Lower of two level hub plates, 34 mm apart, in a six-rotor aircraft. Datum: hub centre, x along arm 1, y to the nose; mm.

- Six arm blocks, every 60° from x: M3 screws 120 and 149 out along the arm, 12 either side of its axis. Arms swing beyond radius 153.
- Each block pushes outwards with up to 544 N in the plate's plane.
- Four legs: M3 screws, 16.8 x 25 apart, round (±96.1, ±43).
- M3 spacers: (0, ±111), (±70.5, 7.5). Door posts: (±74.5, -111).
- M3 board posts: radius 58, at 0, 60, 180, 240°.
- Battery sockets, 24 x 12, at (±24, -104); M3 screws 16 either side.
- Wall tabs, 16 x 1.5: (±79.25, ±20) along y, (±30, 102.75) along x.
- Antenna threads, 6.35: (±92, 71). Lead bushes, 7: (±85, 81), (0, 97.9).
- 120 a year.

The main load lies in the plate's plane, so a thin flat sheet suits it. I rout it from 2 mm phenolic laminate, which doesn't conduct beside the battery leads and needs no tooling.

The outline is a 127 mm radius disc with six lugs that reach 152.5 mm, just inside the swinging arms. Lugs are 44 mm wide at the tip and widen inwards, with 14 mm blends into the disc.

Shared evenly, 544 N gives 136 N a screw. That is 136 / (3 x 2) = 23 MPa of bearing pressure. Beyond the outer holes only 1.8 mm of laminate remains, with 136 / (2 x 1.8 x 2) = 19 MPa of shear, so this edge is the place to watch in a proof load.

M3 holes are 3.4 mm. Tab slots are 19.2 x 1.7 mm: the extra length clears the fillets at the tabs' roots. The battery sockets get windows with 0.2 mm of play all round.

CAD program (CadQuery, mm):

```python
"""Bottom plate."""

from math import cos, hypot, radians, sin
import cadquery as cq

ARM_ANGLES = range(0, 360, 60)
CLEARANCE = 430
SKID_X = 278
M3_CLEAR = 3.4
PLATE_T = 2
HUB_R = 127
BAY_H = 100
FLOOR_Z = CLEARANCE + PLATE_T
HUB_Z = FLOOR_Z + BAY_H  # underside of the bottom plate
LUG_R, LUG_TIP_W, LUG_ROOT_R, LUG_ROOT_W, LUG_BLEND, LUG_CORNER = 152.5, 44, 115, 56, 14, 4
LUG_SCREW_R, LUG_SCREW_Y = (120, 149), 12
SPACER_R = 111
INNER_SPACERS = [(70.5, 7.5), (-70.5, 7.5)]
LEAD_HOLE_D = 7
PDB_POST_R = 58
PDB_POST_ANGLES = (0, 60, 180, 240)
LEG_LEAN = 19.5
LEG_Y = 43
FOOT_D = 26
SKID_Z = FOOT_D / 2
LEG_L = (HUB_Z - SKID_Z) / cos(radians(LEG_LEAN))
LEG_X = SKID_X - LEG_L * sin(radians(LEG_LEAN))
LEG_SCREW_X = 8.4
BOX_T, BOX_X, BOX_FRONT, BOX_BACK = 1.5, 80, 103.5, -115  # outer faces of sides and front, inner face of the door
TAB_L = 16
TAB_ROOT = 1.3
SLOT_W = 1.7
SIDE_TOP_TABS = (-20, 20)
FRONT_TABS = (-30, 30)
ROW_Y = LUG_SCREW_R[0] * sin(radians(60)) - LUG_SCREW_Y * cos(radians(60))
DOOR_POST = 8
DOOR_POST_AT = (BOX_X - BOX_T - DOOR_POST / 2, BOX_BACK + DOOR_POST / 2)
SMA_D = 6.35
PADDLE_AT = (92, 71)
AUX_HOLE = (85, 81)
XT90_AT = (24, -104)
XT90_SHROUD = (24, 12, 17)
XT90_SCREW_X = 16
SIDES = (1, -1)


def polar(r, angle, y=0):
    """A point r out and y to the left on the ray at that angle."""
    return r * cos(radians(angle)) - y * sin(radians(angle)), r * sin(radians(angle)) + y * cos(radians(angle))


LUG_SCREWS = [polar(r, a, side * LUG_SCREW_Y) for a in ARM_ANGLES for r in LUG_SCREW_R for side in SIDES]
RIM_SPACERS = [polar(SPACER_R, a + 30) for a in ARM_ANGLES]
DOOR_POSTS = [(side * DOOR_POST_AT[0], DOOR_POST_AT[1]) for side in SIDES]
PDB_POSTS = [polar(PDB_POST_R, a) for a in PDB_POST_ANGLES]
LEG_POSTS, FREE_SPACERS = [RIM_SPACERS[k] for k in (0, 2, 3, 5)], [RIM_SPACERS[1], RIM_SPACERS[4], *INNER_SPACERS]
LEG_POST_AT = (LEG_POSTS[0][0] - LEG_X, LEG_POSTS[0][1] - LEG_Y)  # from the middle of a leg socket's top
POST_SCREWS = [(x + side * LEG_SCREW_X, y) for x, y in LEG_POSTS for side in SIDES]
LEG_SCREWS = [(x, y - 2 * LEG_POST_AT[1] * (1 if y > 0 else -1)) for x, y in POST_SCREWS]
XT90_SCREWS = [(sx * XT90_AT[0] + side * XT90_SCREW_X, XT90_AT[1]) for sx in SIDES for side in SIDES]
PAYLOAD_WAYS, LIDAR_WAY = [(side * AUX_HOLE[0], AUX_HOLE[1]) for side in SIDES], (0, ROW_Y)
SLOT_L = TAB_L + 2 * TAB_ROOT + 0.6


def hub_blank():
    lug = (
        cq.Workplane("XY")
        .polyline([(LUG_ROOT_R, -LUG_ROOT_W / 2), (LUG_R, -LUG_TIP_W / 2), (LUG_R, LUG_TIP_W / 2), (LUG_ROOT_R, LUG_ROOT_W / 2)])
        .close()
        .extrude(PLATE_T)
    )
    hub = cq.Workplane("XY").circle(HUB_R).extrude(PLATE_T)
    for angle in ARM_ANGLES:
        hub = hub.union(lug.rotate((0, 0, 0), (0, 0, 1), angle))
    hub = hub.edges("|Z").filter(lambda e: hypot(e.Center().x, e.Center().y) < HUB_R + 1).fillet(LUG_BLEND)
    return hub.edges("|Z").filter(lambda e: hypot(e.Center().x, e.Center().y) > LUG_R).fillet(LUG_CORNER)


# windows for the battery sockets
windows = (
    cq.Workplane("XY")
    .pushPoints([(side * XT90_AT[0], XT90_AT[1]) for side in SIDES])
    .rect(XT90_SHROUD[0] + 0.4, XT90_SHROUD[1] + 0.4)
    .extrude(PLATE_T)
    .edges("|Z")
    .fillet(2.6)
)

result = (
    hub_blank()
    .cut(windows)
    .pushPoints([(side * (BOX_X - BOX_T / 2), y) for side in SIDES for y in SIDE_TOP_TABS])
    .slot2D(SLOT_L, SLOT_W, 90)
    .cutBlind(PLATE_T)
    .pushPoints([(x, BOX_FRONT - BOX_T / 2) for x in FRONT_TABS])
    .slot2D(SLOT_L, SLOT_W)
    .cutBlind(PLATE_T)
    .pushPoints(LUG_SCREWS + FREE_SPACERS + POST_SCREWS + LEG_SCREWS + PDB_POSTS + DOOR_POSTS + XT90_SCREWS)
    .circle(M3_CLEAR / 2)
    .cutBlind(PLATE_T)
    .pushPoints([(side * PADDLE_AT[0], PADDLE_AT[1]) for side in SIDES])
    .circle((SMA_D + 0.15) / 2)
    .cutBlind(PLATE_T)
    .pushPoints([*PAYLOAD_WAYS, LIDAR_WAY])
    .circle(LEAD_HOLE_D / 2)
    .cutBlind(PLATE_T)
)
```
